Wet compressed air enters the top of a round filter bowl and has to be set spinning, so that water is thrown onto the bowl's wall. This part does that. Its top face is the datum and depths count downward.

- Above: a flat boss 24 mm across, with an O-ring recess 20.4 mm across that the part must close.
- Through the middle: an M18 threaded guide. Its 24.4 mm flange clamps the part 3 mm below the datum, tightened to 1.5 N·m.
- Air comes down round the boss.
- Bowl: inside diameter 35.4 mm, pushed on from below without touching.
- A filter element, 24 mm across, starts at 5.5 mm depth. Incoming spray must not strike its upper end.
- Flow 500 L/min free air, with a passage of at least 100 mm² past the part.
- Water, oil traces, 5 to 60 °C; 100,000 a year.

Sixteen identical vanes at a slant are a moulding job. Acetal takes the clamping load and is not harmed by water or oil.

The hub is a flat ring, 3 mm thick with an 18.3 mm bore, so the guide clamps it solidly and its top closes the O-ring recess. The vanes lean 44° and reach about 17.3 mm radius, 0.4 mm short of the bowl. Between them they leave about 16 × 3.3 × 2.9 = 150 mm² for the air. Seen from above, neighbouring vanes do not overlap, so the two mould halves can meet between them like saw teeth and part straight, without slides.

A skirt about 1.5 mm thick hangs from the ring to 8 mm depth. It covers the top 2.5 mm of the element, so spray has to pass below it before air can turn inward.

The model, in build123d:

```python
"""Deflector. Origin on its top. The slanted vanes spin the air"""

from build123d import *

GUIDE_M = 18
VANE_H = 3
VANE_ROOT = 13.5
VANE_L = 3.7
VANES = 16


def outline(points, plane=Plane.XY):
    """A face through corners (u, v), or (u, v, radius) where they are rounded."""
    with BuildSketch(plane) as sketch:
        Polygon(*[p[:2] for p in points], align=None)
        for u, v, radius in (p for p in points if len(p) == 3):
            fillet(sketch.vertices().sort_by_distance((u, v, 0))[0], radius)
    return sketch.sketch


def turned(*profile, at=(0, 0, 0), along=(0, 0, 1), mode=Mode.ADD):
    """Revolves corners (radius, height) into the piece that is being built."""
    plane = Plane(at, z_dir=along)
    revolve(outline(profile, Plane(at, plane.x_dir, -plane.y_dir)), Axis(at, along), mode=mode)


VANE = [(-2.2, 0), (-0.7, 0), (2.2, -VANE_H), (0.7, -VANE_H)]

with BuildPart() as part:
    turned((GUIDE_M / 2 + 0.15, 0), (14.3, 0), (14.3, -VANE_H), (14.1, -8), (12.7, -8), (12.5, -VANE_H), (GUIDE_M / 2 + 0.15, -VANE_H))
    for k in range(VANES):
        extrude(outline(VANE, Plane.XZ.offset(VANE_ROOT)).rotate(Axis.Z, k * 360 / VANES), VANE_L)

result = part.part
```
